A truck's light band shines round the front of a dark 1.9 mm steel side panel, and this part spreads that light evenly and covers the strips; 200 a year, all for one side. It lies on a plastic cover whose side meets a corner face at 40° with a 16 mm outside radius; measured from that edge and the floor, the panel spans 138 to 578 mm high on the side, and on the corner face its outline runs through (130, 138), (210, 204), (210, 475) and (71, 578). The LED strips are 10 mm wide and 2 mm thick: two of 150 mm on the side, centred 100 mm back at heights of 124.5 and 591.5 mm, and one on the corner face through (24, 124.5), (137, 124.5), (228, 197), (228, 482), (78, 591.5) and (24, 591.5). The panel ends 212 mm back.

The light has to follow the panel round a corner without a joint, so the diffuser is one C-shaped frame. It is laser-cut from 4 mm opal acrylic, has its grooves milled while it is flat, and is bent hot over a form to the cover's radius. At this volume a simple form is enough, with two ribs that fill the grooves at the bend and keep their depth.

The inner edge keeps about 1 mm from the panel. The band is 25 mm wide along the top and bottom and 35 mm at the front, so the strips run inside it with material on both sides.

Grooves 11 mm wide and 2 mm deep in the back take the strips. The frame can then lie flat on the cover, held by thin tape, and 2 mm of opal remains in front of the LEDs. The side grooves start 206 mm back and run on round the bend into the corner face's groove. The cover ends 202 mm back, so a dab of neutral silicone closes the last 4 mm of each from behind.

With side strips of 150 mm the light is not even: at each bend 49 mm of the band has no LEDs behind it, nor have the last 34 mm at each rear end, and 2 mm of opal cannot spread light that far. The lights' designer is therefore asked for side strips of 225 mm that start 203 mm back and can bend to 16 mm radius. They end 2 mm from the corner face's strip, and leave 6 mm without LEDs at each rear end. Their leads must leave the back 35 mm behind the edge, where the cover has its holes. With both sides of the truck alike, its lights take 23 W instead of 20, which the board that feeds them must give.

At 4 mm thick it stands about 2 mm proud of the panel, so its rim shields the panel's cut edge from hands along the top, bottom and front. The frame is open at the rear, so the panel's 440 mm rear edge stays bare and must be deburred and rounded on the panel itself.

CAD program (CadQuery, mm):

```python
"""Near diffuser, where it sits on the truck: z is up from the floor, and the edge between side and corner face, before rounding, stands at x = 385, y = -442.9."""

import math
import cadquery as cq


def sin(a):
    return math.sin(math.radians(a))


def cos(a):
    return math.cos(math.radians(a))


def tan(a):
    return math.tan(math.radians(a))


SHELL_REAR = 176
SHELL_HALF = 452
SHELL_TOP = 672
CREASE = 385
NOSE = 614
NOSE_HALF = 235
DRAFT = 2.5
SHELL_R = 16
TAPE = 0.1
CREASE_HALF = SHELL_HALF - (CREASE - SHELL_REAR) * tan(DRAFT)
SIDE = cq.Plane((CREASE, -CREASE_HALF, 0), (cos(DRAFT), sin(DRAFT), 0), (sin(DRAFT), -cos(DRAFT), 0))  # x along the wall, y up
FACET = cq.Plane((CREASE, -CREASE_HALF, 0), (NOSE - CREASE, CREASE_HALF - NOSE_HALF, 0), (CREASE_HALF - NOSE_HALF, CREASE - NOSE, 0))
PANEL_REAR = -212
LIGHT_IN = [(0, 137), (130.4, 137), (211, 203.5), (211, 475.5), (71.3, 579), (0, 579)]
LIGHT_OUT = [(0, 112), (144, 112), (246, 190), (246, 488), (84, 604), (0, 604)]
LIGHT_T = 4
LED_RUN = [(24, 124.5), (137, 124.5), (228, 197), (228, 482), (78, 591.5), (24, 591.5)]
SIDE_GROOVE = (-206, 30)  # its rear end along the side, and its front end along the corner face, within the groove there
LED_T = 2
LED_SLOT = 11
LED_LOW = LED_RUN[0][1]
LED_HIGH = LED_RUN[-1][1]


def bent_strip(path, t, r, depth):
    """A strip on the corner face along the middle line path, t wide, with inside radius r."""
    ways = [(cq.Vector(*b) - cq.Vector(*a)).normalized() for a, b in zip(path, path[1:])]
    left, right, corners = [], [], []
    for p, a, b in zip(path, [ways[0], *ways], [*ways, ways[-1]]):
        k, turn = t / 2 / (1 + a.dot(b)), a.cross(b).z
        for side, s in ((left, 1), (right, -1)):
            point = (p[0] - s * k * (a.y + b.y), p[1] + s * k * (a.x + b.x))
            side.append(point)
            if abs(turn) > 1e-6:
                corners.append((point, r if s * turn > 0 else r + t))
    strip = cq.Workplane(FACET).polyline(right + left[::-1]).close().extrude(depth)
    for (x, y), radius in corners:
        middle = FACET.toWorldCoords((x, y, depth / 2)).toTuple()
        strip = strip.edges(cq.selectors.NearestToPointSelector(middle)).fillet(radius)
    return strip


def shell_half(x):
    return SHELL_HALF - (x - SHELL_REAR) * tan(DRAFT)


def plan(out, r=SHELL_R):
    """The body, grown by out, running on behind the shell."""
    back, half = SHELL_REAR - 60, shell_half(SHELL_REAR - 60)
    return (
        cq.Workplane("XY")
        .polyline([(back, -half), (CREASE, -CREASE_HALF), (NOSE, -NOSE_HALF), (NOSE, NOSE_HALF), (CREASE, CREASE_HALF), (back, half)])
        .close()
        .offset2D(out, "intersection")
        .extrude(SHELL_TOP)
        .edges("|Z")
        .edges("not <X")
        .fillet(r + out)
    )


def side_groove(z):
    """The room for a side strip at that height, of one depth round the bend too."""
    (rear, front), low, high = SIDE_GROOVE, z - LED_SLOT / 2, z + LED_SLOT / 2
    groove = cladding([(0, low), (front, low), (front, high), (0, high)], -1, TAPE + LED_T, rear)
    return groove.faces("<X").edges("not |Z").fillet(4)  # the rear corners


def facet_grooves():
    path = [(LED_RUN[0][0] - 5, LED_LOW), *LED_RUN[1:-1], (LED_RUN[-1][0] - 5, LED_HIGH)]
    return bent_strip(path, LED_SLOT, 10 - LED_SLOT / 2, TAPE + LED_T)


def cladding(edge, out0, out1, rear=PANEL_REAR):
    """A layer on the near side and its corner facet, from the rear to that edge."""
    low, high = edge[0][1], edge[-1][1]
    side = (
        cq.Workplane(SIDE)
        .polyline([(rear, low), (20, low), (20, high), (rear, high)])
        .close()
        .extrude(30, both=True)
    )
    facet = cq.Workplane(FACET).polyline(edge).close().extrude(30, both=True)
    return plan(out1).cut(plan(out0)).intersect(side.union(facet))


def make_near_diffuser():
    diffuser = (
        cladding(LIGHT_OUT, TAPE, TAPE + LIGHT_T, PANEL_REAR + 3)
        .cut(cladding(LIGHT_IN, -1, LIGHT_T + 1))
        .cut(facet_grooves())
    )
    for z in (LED_LOW, LED_HIGH):
        diffuser = diffuser.cut(side_groove(z))
    return diffuser


result = make_near_diffuser()
```
